A wheeled health-check robot for kindergartens has a casing along each side of its base, over the wheels. Children will stand on it.

Datum: mid-length; x along, y toward the machine's middle, z from the floor.
- Steel deck, 6 mm thick, top at z 76. Its outer edge, y −55.9, has M3 threads at x −120, 0 and 120, z 73. Its top has M4 threads at x ±12, y 76. It is cut away at y 52 to 60.5 from x ±148 to ±224.
- Castor nut, 16 mm across flats, up to z 96, at y −30 and x 202 (right side) or −202 (left).
- Centre cover, in two halves: wall at y 59.5. The front half goes on before the casing; its 3 mm feet reach outward over the deck at x 54 to 130 (right) or −130 to −54 (left). The rear half slides on from behind afterwards, and leaves 3.5 mm over the deck from x −24 to 24.
- The front brake pedal ends at x 255 (right) or −255 (left); a shoe needs 25 mm.
- A moving body descends to z 365, the foot of a sensing edge that sends it back up when touched; leave 75 mm.
- Load: 300 N on top.
- 6,000 a year, wiped daily.

The two sides are mirror images, so I make the casing symmetrical about its mid-length: turned half round it fits the other side, and one mould serves both. It is injection moulded in ABS, 3 mm thick, and pulled upward with 0.6° of draft.

The top is at z 286, 79 mm under the moving body. A foot needs 120 mm to be safe from crushing and a hand 100 mm, so the sensing edge has to guard them. Six ribs, 1.8 mm thick and 24 mm deep, cross the roof at 40 mm pitch. If two share the 300 N over the 107 mm between the walls, each sees about 4,000 N mm. With 40 mm of roof over a rib that tapers to 1.3 mm, that is 14 MPa at its tip.

The inner wall stands on the deck, with notches at both ends for the cover's feet. Beyond x ±150 it hangs to z 66 through the deck's cut-outs. A 3 mm tab at its foot reaches under the cover to the two M4 screws. The outer wall hangs to z 66 and takes the three M3 screws, whose holes are drilled afterwards because they lie across the pull. The end walls start at z 88, above the deck. They lean in 25° and end at x ±223, which leaves the pedals free.

CAD program (CadQuery, mm):

```python
"""Pod."""

import math
import cadquery as cq

SIDES = (-1, 1)  # toward either end
FAR = 600  # reach of a cut that goes right through
WALL = 3
DRAFT, DEEP_DRAFT = 1, 0.6  # degrees; the smaller where a polished wall stands against its neighbour
CLEAR = {2: 2.4, 3: 3.4, 4: 4.5, 5: 5.5, 6: 6.6}  # clearance holes by thread
DECK_LOW, DECK_T = 70, 6  # the chassis plate holds the castors' M10 stems
DECK = DECK_LOW + DECK_T
WING_NECK = 296
POD_X = -2
POD_W = 118
POD_LOW, POD_TOP, POD_ROOF, POD_SLOPE = 66, 286, 266, 25  # the ends lean in by POD_SLOPE degrees
POD_R, POD_TOE_R, POD_EDGE = 36, 22, 7
POD_RIB, POD_RIBS, POD_RIB_PITCH = (1.8, 24), 6, 40  # across the roof, which bears a child
POD_TAB, POD_TAB_PITCH, POD_TAB_Y = (44, 24), 24, 76  # screwed down under the rear cover
POD_SCREW_PITCH = 120
FRONT_TAB = (76, 22)
FRONT_TAB_AT = (90, 130)
TAB_PLAY = 0.5


def tan(degrees):
    return math.tan(math.radians(degrees))


def both_ends(half):
    """The closed outline, seen from the side, whose right half runs through these points."""
    return cq.Workplane("XZ").polyline(half + [(-x, z) for x, z in half[::-1]]).close()


def wedge(half, low, high, draft):
    """The section of a slab that is twice half wide at z = low and narrows upward."""
    top = half - (high - low) * tan(draft)
    return cq.Workplane("YZ").polyline([(-half, low), (half, low), (top, high), (-top, high)]).close()


POD_TOE_Z = POD_LOW + POD_TOE_R
POD_HALF = POD_ROOF / 2 + (POD_TOP - POD_TOE_Z) * tan(POD_SLOPE) - POD_TOE_R * (1 / math.cos(math.radians(POD_SLOPE)) - 1)
POD_RIM_Z = DECK - DECK_T / 2
POD_RIM_Y = (POD_RIM_Z - POD_LOW) * tan(DEEP_DRAFT) - POD_W / 2
POD_RIM_HOLES = [(k * POD_SCREW_PITCH, 0) for k in (-1, 0, 1)]
POD_TAB_HOLES = [(s * POD_TAB_PITCH / 2, POD_TAB_Y) for s in SIDES]


def pod_body(inset=0):
    knee = POD_TOP - (POD_HALF - POD_ROOF / 2) / tan(POD_SLOPE)
    half = [
        (POD_HALF - inset, POD_LOW - 10 + inset),
        (POD_HALF - inset, knee - inset * tan(POD_SLOPE / 2)),
        (POD_ROOF / 2 - inset * tan(45 - POD_SLOPE / 2), POD_TOP - inset),
    ]
    slab = wedge(POD_W / 2 - inset + 10 * tan(DEEP_DRAFT), POD_LOW - 10, POD_TOP + 1, DEEP_DRAFT).extrude(FAR, both=True)
    return (
        both_ends(half)
        .extrude(POD_W, both=True)
        .edges("|Y").edges(">>Z[-2]").fillet(POD_TOE_R - inset)
        .edges("|Y").edges(">Z").fillet(POD_R - inset)
        .intersect(slab)
        .edges().filter(lambda e: abs(e.Center().y) > POD_W / 4 and e.Center().z > POD_LOW)
        .fillet(POD_EDGE - inset)
    )


def pod_rim():
    """The pod from the side: what lies under this line is open."""
    toe = POD_HALF - WALL
    return (
        both_ends([(toe, POD_LOW), (toe, POD_TOE_Z), (FAR, POD_TOE_Z), (FAR, FAR)])
        .extrude(FAR, both=True)
        .edges("|Y").edges("<Z").fillet(POD_TOE_R - WALL)
    )


def pod_tab(low):
    """The tab at the foot of the inner wall, drawn down to that height."""
    height = DECK + WALL - low
    spread = 2 * height * tan(3 * DRAFT)
    return (
        cq.Workplane("XY", origin=(0, POD_W / 2 - 1 + POD_TAB[1] / 2, low))
        .rect(POD_TAB[0] + spread, POD_TAB[1] + spread)
        .extrude(height, taper=3 * DRAFT)
    )


def pod_moulding():
    neck, high = WING_NECK / 2 + 2, DECK + WALL + TAB_PLAY
    near, far = [FRONT_TAB_AT[0] - POD_X + s * (FRONT_TAB[0] / 2 + 2) for s in SIDES]
    half = [(neck + 1, POD_LOW - 1), (neck, DECK), (far + 0.5, DECK), (far, high), (near, high), (near - 0.5, DECK)]
    ribs = (
        cq.Workplane("YX", origin=(0, 0, POD_TOP - WALL + 1))
        .rarray(1, POD_RIB_PITCH, 1, POD_RIBS)
        .rect(POD_W, POD_RIB[0])
        .extrude(POD_RIB[1] + 1, taper=DEEP_DRAFT)
        .intersect(pod_body(WALL / 2))
    )
    tab_holes = (
        cq.Workplane("XY", origin=(0, 0, DECK + WALL + 0.5))
        .pushPoints(POD_TAB_HOLES)
        .circle(CLEAR[4] / 2)
        .extrude(-WALL - 1)
    )
    return (
        pod_body()
        .cut(pod_body(WALL))
        .union(ribs)
        .intersect(pod_rim())
        .cut(both_ends(half).extrude(-POD_W))  # the inner wall stands on the chassis, astride the cover's foot
        .union(pod_tab(DECK))
        .cut(tab_holes)
    )


rim_holes = (
    cq.Workplane("XZ", origin=(0, POD_RIM_Y - 0.5, POD_RIM_Z))
    .pushPoints(POD_RIM_HOLES)
    .circle(CLEAR[3] / 2)
    .extrude(-WALL - 1)
)

result = pod_moulding().cut(rim_holes)
```
